Each of the two hooks that lock a centrifuge's lid swings through 23° on one of these pivots, which stands on a 3.04 mm steel bulkhead over a 6.6 mm hole. The hook is 4.76 mm thick with a 12 mm bore, and its near face has to stand 14 mm off the bulkhead to meet the lid's strike. Its pull runs parallel to the bulkhead, about 20 N in use and up to 6 kN if a burst rotor throws the lid up, and the pivot must run for years in a dry housing without grease; output is 4,000 pieces a year.

Spacer and bearing are one turned piece, so neither can be left out or stacked wrongly. Brass C360 cuts fast on a bar lathe and slides on a steel hook without grease.

The journal is 11.94 mm across, 0.06 mm under the hook's bore. It is 5.26 mm long, so a washer clamped on its end leaves the hook 0.5 mm of end play however hard the screw is tightened. At 6 kN the hook bears on it with 6,000 / (12 x 4.76) = 105 MPa.

The foot is 14 mm long and 30 mm across. The hook pulls 16.4 mm from the bulkhead and tries to tip the bush over its edge, so the screw through it must hold 6,000 x 16.4 / 15 = 6.6 kN. With an 18 mm foot that would be 10.9 kN, much for an M6 screw. The 6.6 mm bore matches the bulkhead's hole.

CAD program (CadQuery, mm):

```python
"""Pivot bush."""

import cadquery as cq

CLEAR = {3: 3.4, 4: 4.5, 5: 5.5, 6: 6.6, 8: 9}  # ISO 273 medium
HEAVY = 4.76
PIVOT_D = 12
POST = 14
END_PLAY = 0.5

BUSH = [(CLEAR[6] / 2, 0), (15, 0), (15, POST), (PIVOT_D / 2 - 0.03, POST), (PIVOT_D / 2 - 0.03, POST + HEAVY + END_PLAY),
        (CLEAR[6] / 2, POST + HEAVY + END_PLAY)]

result = cq.Workplane("XZ").polyline(BUSH).close().revolve(360, (0, 0, 0), (0, 1, 0))
```
